- Two of these guide a shaken frame of 12.7 kg, so that it moves up and down but not sideways.
- Motion: ±4 mm at 15 Hz in work, ±5 mm at the stops; some 216 million cycles a year for ten years.
- Datum: middle of the moving clamp. Both clamps are flat bars 20 mm wide; the fixed one is centred at x = 95, which leaves 75 mm free.
- Moving clamp: M5 screws at y = 0 and ±108, M6 screws at y = ±80. Fixed clamp: M5 screws at y = 0 and ±108.
- Coil springs of 17.6 N/mm in all carry the weight. With both guides added, the frame must still ring below 12 Hz.
- Side walls at y = ±147.
- Dry hall, some dust.
- 160 a year.

Ringing below 12 Hz allows 12.7 × 75.4² = 72 N/mm in all, so each guide may have 27. Endless cycles rule out anything that slides, which leaves a flat spring clamped at both ends.

At 0.6 mm thick and 240 mm wide its rate is 12 × 190,000 × 4.32 / 75³ = 23 N/mm. At 0.7 mm it would be 37, too stiff. The stress is 3 × 190,000 × 0.6 × 4 / 75² = 243 MPa in work and 304 at the stops, low for hard-rolled 301. The width resists twisting and sideways sway.

The blank is 115 × 240 mm, laser cut from hard strip. All holes lie under the clamps, away from the bending: six of 5.5 mm, and two of 6.6 mm at the moving end. Corners have a 3 mm radius. The edges are brushed, because a crack would start from a burr, and the leaf is passivated.

The model, in build123d:

```python
"""Shake leaf."""

from build123d import *

COIL_Y = 80
LEAF_T, LEAF_WIDTH, LEAF_FREE, LEAF_SCREW_YS = 0.6, 240, {"Shake": 75, "Feed": 55}, (-108, 0, 108)  # 23 and 59 N/mm a leaf
CLAMP_WIDTH = 20
LEAF_PITCH = {leaf: free + CLAMP_WIDTH for leaf, free in LEAF_FREE.items()}
UP = (Align.CENTER, Align.CENTER, Align.MIN)
CLEAR = {3: 3.4, 4: 4.5, 5: 5.5, 6: 6.6, 8: 9, 10: 11, 12: 13.5, 16: 17.5}  # ISO 273 medium
BOTH = (-1, 1)


def mid(pair):
    return (pair[0] + pair[1]) / 2


def span(pair):
    return pair[1] - pair[0]


def block(xs, ys, zs, r=0, mode=Mode.ADD):
    with BuildSketch(Plane.XY.offset(zs[0])) as plan:
        with Locations((mid(xs), mid(ys))):
            RectangleRounded(span(xs), span(ys), r) if r else Rectangle(span(xs), span(ys))
    extrude(plan.sketch, amount=span(zs), mode=mode)


def pins(points, d, z0, z1, mode=Mode.SUBTRACT):
    with Locations(*[(p[0], p[1], z0) for p in points]):
        Cylinder(d / 2, z1 - z0, align=UP, mode=mode)


def about(size):
    return (-size / 2, size / 2)


name = "Shake"

with BuildPart() as part:
    block((-CLAMP_WIDTH / 2, LEAF_PITCH[name] + CLAMP_WIDTH / 2), about(LEAF_WIDTH), (0, LEAF_T), 3)
    pins([(x, y) for x in (0, LEAF_PITCH[name]) for y in LEAF_SCREW_YS], CLEAR[5], 0, LEAF_T)
    if name == "Shake":
        pins([(0, s * COIL_Y) for s in BOTH], CLEAR[6], 0, LEAF_T)

result = part.part
```
